- Links a steering crank to one wheel's steering arm on a camera rover.
- At each end it screws into a bought rod end: M6 female thread, 12 mm deep, with its mouth 30 mm from the ball's centre. A 3.2 mm jam nut locks each one.
- The ball centres stand 279 mm apart with the wheels straight. The length must allow fine setting of toe.
- Push and pull: the servo's 22 N m peak acts on a lever that shrinks to 30 mm at full lock, so allow 730 N, all on one rod.
- Exposed to mud, stones and water.
- 160 a year.

Buckling under 730 N is the case to settle. A solid 6 mm bar pinned over 279 mm buckles at π² × 193,000 × 63.6 / 279² = 1,560 N, 2.1 times the load. So the bar can be the thread's own diameter, and there is no need for a thicker rod with turned-down ends.

I cut it from 6 mm stainless 304 rod and thread both ends M6, right-hand at the crank and left-hand at the wheel. Each thread is 20 mm long: up to 12 mm for the rod end, 3.2 mm for the jam nut, and the rest to back the nut off. It needs no coating that stones could chip.

The length is 239 mm. With the ball centres at 279 mm, each end then sits 10 mm deep in its 12 mm thread. That leaves 2 mm at each end to screw in, and some to screw out, when the toe is set. A 0.5 mm chamfer starts the thread.

The opposite threads give the fine setting of toe. With two right-hand threads, turning the rod would screw it into one rod end and out of the other, and the length would stay the same. A rod end could only be unbolted and refitted half a turn on: 0.5 mm, which on the steering arm's 47 mm lever is 0.6° of toe. With one thread left-hand, a twelfth of a turn of the rod moves the balls 0.17 mm, or 0.2° of toe, and the jam nuts lock it at any angle. The rod end and jam nut at the wheel must be ordered with left-hand M6 threads to match; those at the crank stay right-hand.

Two flats, 5 mm across and 8 mm long, take the spanner that turns the rod. They lie beside the left-hand thread, which they mark for the fitter, and where a spanner has room between body and wheel. Even a bar as thin as this all along would buckle only at π² × 193,000 × 47.2 / 279² = 1,155 N, 1.6 times the load.

The part in build123d (millimetres):

```python
"""Track rod."""

from build123d import *

LEAD_IN = 0.5
TRACK = 710
KINGPIN_Y = TRACK / 2 - 50
STEER_BALL, BALL_W, STEER_ARM_T = (-48, -15), 15, 10  # from the kingpin
SERVO_X = -116
CRANK_BALL = (44, 12)
ROD_END_LEN, ROD_END_GRIP = 30, 10
THREAD_L, FLATS, FLATS_L = 20, 5, 8  # M6 at both ends: left-hand at the wheel, toward +z, and right-hand at the crank


def span(size, middle=0):
    return middle - size / 2, middle + size / 2


def outline(corners):
    """A sketch through corners (x, y) or (x, y, radius)."""
    with BuildSketch(mode=Mode.PRIVATE) as sketch:
        with BuildLine():
            Polyline(*[c[:2] for c in corners], close=True)
        make_face()
        for x, y, r in (c for c in corners if len(c) == 3):
            fillet(sketch.vertices().sort_by_distance((x, y, 0))[0], r)
    return sketch.sketch


def turned(profile, edge=0, mode=Mode.ADD):
    """Revolves corners (diameter, z) about z; square outside corners get a chamfer of size edge."""
    points = [Vector(d / 2, z) for d, z in profile]
    sense = sum(a.cross(b).Z for a, b in zip(points, points[1:] + points[:1]))
    corners = []
    for a, b, c in zip(points[-1:] + points, points, points[1:] + points[:1]):
        into, out = b - a, c - b
        if edge and b.X and into.cross(out).Z * sense > 0 and abs(into.dot(out)) < 1e-6 and min(into.length, out.length) > 2.2 * edge:
            corners += [b - into.normalized() * edge, b + out.normalized() * edge]
        else:
            corners.append(b)
    revolve(Plane.XZ * outline([(p.X, p.Y) for p in corners]), Axis.Z, mode=mode)


def ring(inner, outer, start, end, edge=0, mode=Mode.ADD):
    turned([(inner, start), (outer, start), (outer, end), (inner, end)], edge, mode)


def track_rod_ends():
    z = (STEER_ARM_T + BALL_W) / 2
    return Vector(SERVO_X + CRANK_BALL[0], CRANK_BALL[1], z), Vector(STEER_BALL[0], KINGPIN_Y + STEER_BALL[1], z)


def track_rod_length():
    inner, outer = track_rod_ends()
    return round((outer - inner).length) - 2 * (ROD_END_LEN - ROD_END_GRIP)


with BuildPart() as link:
    ring(0, 6, *span(track_rod_length()), LEAD_IN)
    with Locations(*[(s * (FLATS / 2 + 1), 0, track_rod_length() / 2 - THREAD_L - FLATS_L / 2) for s in (1, -1)]):
        Box(2, 6, FLATS_L, mode=Mode.SUBTRACT)  # spanner flats beside the left-hand thread

result = link.part
```
